In a drone's centre wing, thin plastic skins and an upright web form a closed tube along the leading edge. It resists twist of up to 27 N m. This rib stops the skins buckling.

Datum: x forward from the trailing edge, z up.
- Heights of the skins' inner faces, above and below z 0: 31.8 / 8.1 at x 216; 31.8 / 10.1 at 260; 29.1 / 10.9 at 300; 22.5 / 9.8 at 340; 14.2 / 6.8 at 365.
- Ahead of x 368 the inside is covered by seam tape.
- Web: 3 mm thick, front face at x 215.6, with a slot 3.2 mm wide from z 4.9 to 17.1.
- Next ribs 70 mm away on both sides.
- It must find its own place during bonding and weigh little.
- 100 a year.

The rib only has to hold two skins at their right distance, so it is a flat plate with the wing's outline. Birch plywood, 3 mm thick, gives a glue edge wide enough for the soft skins and is stiff for its weight. Laser cutting follows the curve with no tool.

The outline stays 0.15 mm inside the skins for glue and ends at x 367.7, just short of the tape.

At the back a tab from z 5 to 17 enters the web's slot and fills its 3 mm thickness. That sets the rib's height and keeps it upright, so no jig is needed while the glue sets.

The middle of the plate does little, because the load runs along the edges. A slot 114 x 19 mm with rounded ends removes it. At least 5 mm of wood stays above it and 8 mm below, enough to keep the skins' edges from moving.

The plate is varnished, with the glue edges masked.

The part in FreeCAD (millimetres):

```python
"""Third nose rib."""

import math

import FreeCAD as App
import Part
from FreeCAD import Vector

SKIN = 1.3
BOND = 0.15  # glue line
FIT = SKIN + BOND  # depth of all that is bonded inside a skin
WING_FOIL = (0.22, 0.28, 0.11, 0.0)
CENTRE_ROWS = ((60, 435, 352), (409, 340, 340))  # y, chord, the chord that sets the thickness
THIN_PLY = 3
MAIN_SPAR = (200, 14.5, 25, 22, 450)
CENTRE_WEB_X, NOSE_RIB_YS, RIB_TAB = MAIN_SPAR[0] + (MAIN_SPAR[2] + THIN_PLY) / 2 + 0.1, (120, 190, 260, 330), (5, 17)
NOSE_TAPE = 12
SIDES = (1, -1)  # upper, lower face


def solve(f, low, high):
    """Where f changes its sign between low and high."""
    for _ in range(40):
        middle = (low + high) / 2
        low, high = (middle, high) if (f(middle) > 0) == (f(low) > 0) else (low, middle)
    return low


def foil_point(foil, chord, bulk, u, side, depth):
    """x, z at u (0 nose, 1 tail) on the upper (1) or lower (-1) face, at a depth under it; bulk is the chord that sets the thickness."""
    nose, tail = foil[:2] if side > 0 else foil[2:]

    def inside(u):
        s = u * u
        return chord - SKIN - (chord - 2 * SKIN) * s, bulk * u * (1 - s) * (nose * (1 - s) + tail * s) + 0.2 * s
    (x, z), (xa, za), (xb, zb) = inside(u), inside(u - 1e-4), inside(u + 1e-4)
    out = (SKIN - depth) / math.hypot(xb - xa, zb - za)
    return x + out * (zb - za), side * (z + out * (xa - xb))


def foil_u(foil, chord, bulk, x, side, depth):
    return solve(lambda u: foil_point(foil, chord, bulk, u, side, depth)[0] - x, 0, 1)


def foil_edge(foil, chord, bulk, side, depth, aft, fore):
    u0, u1 = (foil_u(foil, chord, bulk, x, side, depth) for x in (fore, aft))
    steps = [k / 16 for k in range(17)]
    points = [Vector(x, 0, z) for x, z in (foil_point(foil, chord, bulk, u0 + (u1 - u0) * t, side, depth) for t in steps)]
    curve = Part.BSplineCurve()
    curve.interpolate(Points=points, Parameters=steps)
    return curve.toShape()


def section(foil, chord, bulk, depth, aft, fore):
    """A closed section, cut off square at aft and fore."""
    upper, lower = (foil_edge(foil, chord, bulk, side, depth, aft, fore) for side in SIDES)
    aft_line = Part.makeLine(upper.Vertexes[-1].Point, lower.Vertexes[-1].Point)
    fore_line = Part.makeLine(lower.Vertexes[0].Point, upper.Vertexes[0].Point)
    return Part.Wire([upper, aft_line, lower, fore_line])


def centre_foil(y):
    (y0, chord0, bulk0), (y1, chord1, bulk1) = CENTRE_ROWS
    t = max(abs(y) - y0, 0) / (y1 - y0)
    return WING_FOIL, chord0 + (chord1 - chord0) * t, bulk0 + (bulk1 - bulk0) * t


y = NOSE_RIB_YS[2]

foil, aft = centre_foil(y + THIN_PLY / 2), CENTRE_WEB_X + THIN_PLY / 2 + 0.1
profile = Part.Face(section(*foil, FIT, aft, foil[1] - NOSE_TAPE - 0.5))
left, right = (profile.extrude(Vector(0, side * THIN_PLY / 2, 0)) for side in SIDES)
tab = Part.makeBox(THIN_PLY, THIN_PLY, RIB_TAB[1] - RIB_TAB[0], Vector(aft - THIN_PLY, -THIN_PLY / 2, RIB_TAB[0]))
rib = left.fuse(right).fuse(tab).removeSplitter()

window = Part.makeBox(foil[1] - 40 - (aft + 10), 2 * THIN_PLY, 19, Vector(aft + 10, -THIN_PLY, 0))
window = window.makeFillet(9, [e for e in window.Edges if abs(e.Length - 2 * THIN_PLY) < 1e-6])

result = rib.cut(window)
Part.show(result)
```
